Design the load-bearing core of a robot's right forearm, hidden inside a plastic skin. Origin: elbow axis at the arm's underside; x runs to the wrist axis at 193 mm, y toward the player.

- **Elbow:** two flanged ball bearings, 7 x 14 x 3.5 with flanges 16 x 1, their outer faces at z = 6.6 and 14.9.
- **Upper arm:** it passes below z = 9 as far as a slanted line through (9, 10.5) and (25.5, -10.5); the skin needs another 2.3 mm behind that line. A round recess in it, 17.8 mm across, frees the hub and the lower bearing.
- **Gripper:** its lug meets the core from below at z = 3.5, with screw holes at (172, ±3.2) and 2 mm dowel holes at (176.4, 4.6) and (172.5, 7.8). These set the arm's length.
- **Other forearm:** its hub turns within 14.3 mm of the wrist axis, and its near side, 9.5 mm from its centre line, folds on the -y side until the two arms are 44 degrees apart.
- **Skin:** room inside ±9 mm, widening in front to y = 11 at x = 170, and z = 1.5 to 17.5; 4.6 mm bosses come down at x = 38, 98 and 156. Their cross ribs rest on the core at z = 13.9, and the gripper's flat lead runs above it.

Worst load: 10 N down at the wrist. 20,000 a year.

The arm's length hangs on bearing seats and dowel holes 175 mm apart, so both must be cut in one clamping of a stiff piece. I die-cast it in A380 and machine only those and the two M2 threads.

The body is a channel open below, 13.2 mm wide, its top at z = 13.9. Its web is 1.8 mm thick, and its sides grow from 1.5 mm at the rim to 2.3 at the web. Over the upper arm only z = 9.2 to 13.9 is free, so there it is solid, 4.7 mm thick. Where that leaves the hub, 10 x 185 = 1850 N mm on 13.2 x 4.7² / 6 = 48.6 mm³ gives 38 MPa. The hub itself is weaker: beside the bore stand two walls, 1.32 mm thick on average and 6.3 mm high, with 2 x 1.32 x 6.3² / 6 = 17.5 mm³. Even if they took the whole 10 x 193 = 1930 N mm, they would see 110 MPa, still under the alloy's 160.

The hub is 16.8 mm across, with flange seats at z = 7.6 and 13.9. Its bore of 13.99 mm has a lead-in at both ends, as a bearing enters from each.

At the wrist a solid pad gives the dowel holes 10.4 mm of depth. Three 5.1 mm holes let the skin's bosses through.

CAD program (build123d, mm):

```python
"""Right forearm core. The casting is laid out with y away from the player, and mirrored before it is machined."""

import math
from build123d import *

THIN = 1.5  # arm shells
DRAFT = 1.5
PIN_DRAFT = 0.5
BOSS = 4.6
LEAD_IN = 0.3
FOREARM = 193
ARM_HALF = 10.5
WRIST_HALF = 9.5  # the back of a forearm tapers to this, so that the wrist can fold
LAP_Z, LAP_GAP = 9, 0.4  # the elbow's half lap
LAP_OUTER, LAP_INNER = 9, 25.5  # where its slanted wall meets the two sides
FOREARM_SCREWS = (38, 98, 156)
CORE_HALF = 6.6
CORE_WALL = 1.8
ELBOW_BOSS = 16.8
KNUCKLE_RADIUS = 14.3
KNUCKLE_SEAM = 7.5
WRIST_FOLD = 44  # least angle between the forearms
ELBOW_BEARING, ELBOW_SPAN = (7, 14, 3.5, 16, 1), (6.6, 14.9)  # ball rows 4.8 apart: a push on the picker loads each with 430 N of its 510
BEARING_FIT = 0.01
COLLAR_D = 50
LUG_TOP = 3.5
LUG_SCREW = (21, 3.2)
LUG_DOWELS = ((16.6, -4.6), (20.5, -7.8))
DOWEL = (2, 8)


def run(height, angle=DRAFT):
    """How far a face with that draft leans over that height."""
    return abs(height) * math.tan(math.radians(angle))


def post(d, z0, z1, at=(0, 0), draft=0.0):
    """A round boss or hole along Z: d across at z0, narrowing by the draft toward z1."""
    plane = Plane((*at, z0), x_dir=(1, 0, 0), z_dir=(0, 0, math.copysign(1, z1 - z0)))
    if draft:
        return Solid.make_cone(d / 2, d / 2 - run(z1 - z0, draft), abs(z1 - z0), plane)
    return Solid.make_cylinder(d / 2, abs(z1 - z0), plane)


def slab(outline, z0, z1, draft=0.0, edge=0.0):
    """The outline at z0, extruded to z1; it narrows by the draft, and its far edge is rounded."""
    face = outline if outline.normal_at().Z > 0 else -outline
    with BuildPart() as body:
        extrude(face, abs(z1 - z0), taper=draft)
        if edge:
            fillet(body.faces().sort_by(Axis.Z)[-1].edges(), edge)
    solid = body.solid() if z1 > z0 else body.solid().mirror(Plane.XY)
    return solid.translate((0, 0, z0))


def rect(width, height, radius=0.0, at=(0, 0), angle=0):
    with BuildSketch() as sketch:
        with Locations(at):
            RectangleRounded(width, height, radius, rotation=angle) if radius else Rectangle(width, height, rotation=angle)
    return sketch.face()


def shape(points, radius=0.0):
    """A polygon that faces up, whichever way round its corners are given."""
    area = sum(a[0] * b[1] - a[1] * b[0] for a, b in zip(points, [*points[1:], points[0]]))
    with BuildSketch() as sketch:
        with BuildLine():
            Polyline(*(points if area > 0 else points[::-1]), close=True)
        make_face()
        if radius:
            fillet(sketch.vertices(), radius)
    return sketch.face()


def turned(points):
    """The outline (r, z) revolved about Z."""
    with BuildPart() as body:
        revolve(Plane.XZ * shape(points), Axis.Z)
    return body.solid()


def bore(d, z0, z1, at=(0, 0), below=0.0, above=LEAD_IN):
    """A machined hole from z0 up to z1, with a lead-in at the ends that something goes in by."""
    r = d / 2
    low, high = [(r + below, z0)] * bool(below) + [(r, z0 + below)], [(r, z1 - above)] + [(r + above, z1)] * bool(above)
    return turned([(0, z0), *low, *high, (0, z1)]).translate((*at, 0))


def cut(*tools):
    add(tools, mode=Mode.SUBTRACT)


def pod_outline(half, end, start=0.0):
    """Straight from x = start, and round at the outer end."""
    with BuildSketch() as sketch:
        with BuildLine():
            Polyline((end - half, half), (start, half), (start, -half), (end - half, -half))
            ThreePointArc((end - half, -half), (end, 0), (end - half, half))
        make_face()
    return sketch.face()


def lap(z0, z1, grow=0.0, draft=DRAFT):
    """What an elbow's half lap takes from a link that runs along +X from the pivot and folds toward +Y; it narrows toward z1."""
    lean = (LAP_INNER - LAP_OUTER) / (2 * ARM_HALF)
    middle = (LAP_INNER + LAP_OUTER) / 2 + (grow + run(z1 - z0, draft)) * math.hypot(1, lean)
    return slab(shape([(-14, -14), (middle - 14 * lean, -14), (middle + 14 * lean, 14), (-14, 14)]), z0, z1, draft)


def seat_faces(bearing, span):
    """The two faces of a hub that the flanges of its bearings lie on."""
    return span[0] + bearing[4], span[1] - bearing[4]


def cored(d, parting, z0, z1, at=(0, 0)):
    """The tapered pins that core a bore of d, one each way from the parting; here that is the hub's top, so there is only one."""
    least = d - 0.6 - 2 * run(max(parting - z0, z1 - parting), 2.5)
    return [post(least, parting, z, at, -2.5) for z in (z0 - 0.5, z1 + 0.5) if abs(z - parting) > 0.6]


WRIST = (FOREARM, 0)
FOREARM_BOSSES = [(x, 0) for x in FOREARM_SCREWS]


def forearm_lap(grow=0.0):
    return lap(-1, LAP_Z + LAP_GAP / 2, grow)


def wrist_swing(z0, z1, draft=PIN_DRAFT + 0.2):
    """The room that the left forearm's hub and root sweep, seen from the right forearm."""
    clear = (WRIST_HALF + 0.5) / math.sin(math.radians(WRIST_FOLD))
    points = [(KNUCKLE_SEAM, -26), (KNUCKLE_SEAM, -6), (clear, 0), (clear + 26 / run(1, WRIST_FOLD), 26), (-26, 26), (-26, -26)]
    with BuildPart() as room:
        add(slab(shape([(FOREARM - w, v) for w, v in points]), z0, z1, draft))
        add(post(2 * (KNUCKLE_RADIUS + LAP_GAP), z0, z1, WRIST, 1))
    return room.part


ELBOW_HUB = seat_faces(ELBOW_BEARING, ELBOW_SPAN)
FOREARM_WEB = ELBOW_HUB[1]  # the top face of a core
LUG_HOLES = [(FOREARM - LUG_SCREW[0], y) for y in (-LUG_SCREW[1], LUG_SCREW[1])]
DOWEL_HOLES = [(FOREARM - x, -y) for x, y in LUG_DOWELS]
DOWEL_PAD = [(14.5, -2.8), (14.5, -7.8), (18.6, -10.1), (22.8, -10.1), (22.8, -2.8)]  # from the wrist


def forearm_channel(end, pocket_end):
    """The core from its elbow hub to x = end: solid over the lap, then a channel that is open below."""
    with BuildPart() as core:
        add(slab(pod_outline(CORE_HALF, CORE_HALF, -end).rotate(Axis.Z, 180), FOREARM_WEB, THIN, DRAFT))
        with BuildPart(mode=Mode.SUBTRACT):
            add(slab(rect(pocket_end, 2 * (CORE_HALF - CORE_WALL), 1.5, (pocket_end / 2, 0)), THIN, FOREARM_WEB - CORE_WALL, 3, 0.8))
            cut(lap(FOREARM_WEB, THIN - 0.5, THIN + 0.8 + CORE_WALL, 3))
        cut(forearm_lap(THIN + 0.8))
        add(post(ELBOW_BOSS, ELBOW_HUB[1], ELBOW_HUB[0], draft=DRAFT))
        cut(*cored(ELBOW_BEARING[1], ELBOW_HUB[1], *ELBOW_HUB))
        cut(*[post(BOSS + 0.5, FOREARM_WEB, FOREARM_WEB - CORE_WALL - 0.5, at, -3) for at in FOREARM_BOSSES])
    return core.part


def right_core_casting():
    with BuildPart() as core:
        add(forearm_channel(FOREARM - LUG_SCREW[0] + 2.4, FOREARM - LUG_SCREW[0] - 2.6))
        add(slab(shape([(FOREARM - x, y) for x, y in DOWEL_PAD], 1), FOREARM_WEB, LUG_TOP, DRAFT))
        cut(slab(rect(20, 20, 0, (FOREARM - COLLAR_D / 2 - 1 + 10, 0)), 0, LUG_TOP, 3), wrist_swing(THIN, FOREARM_WEB + 1, DRAFT))
        mirror(about=Plane.XZ, mode=Mode.REPLACE)
    return core.part


with BuildPart() as core:
    add(right_core_casting())
    cut(bore(ELBOW_BEARING[1] - BEARING_FIT, *ELBOW_HUB, below=LEAD_IN), *[bore(DOWEL[0], LUG_TOP, FOREARM_WEB, at, LEAD_IN, 0) for at in DOWEL_HOLES])
    cut(*[post(2, LUG_TOP, FOREARM_WEB, at) for at in LUG_HOLES])  # M2

result = core.part
```
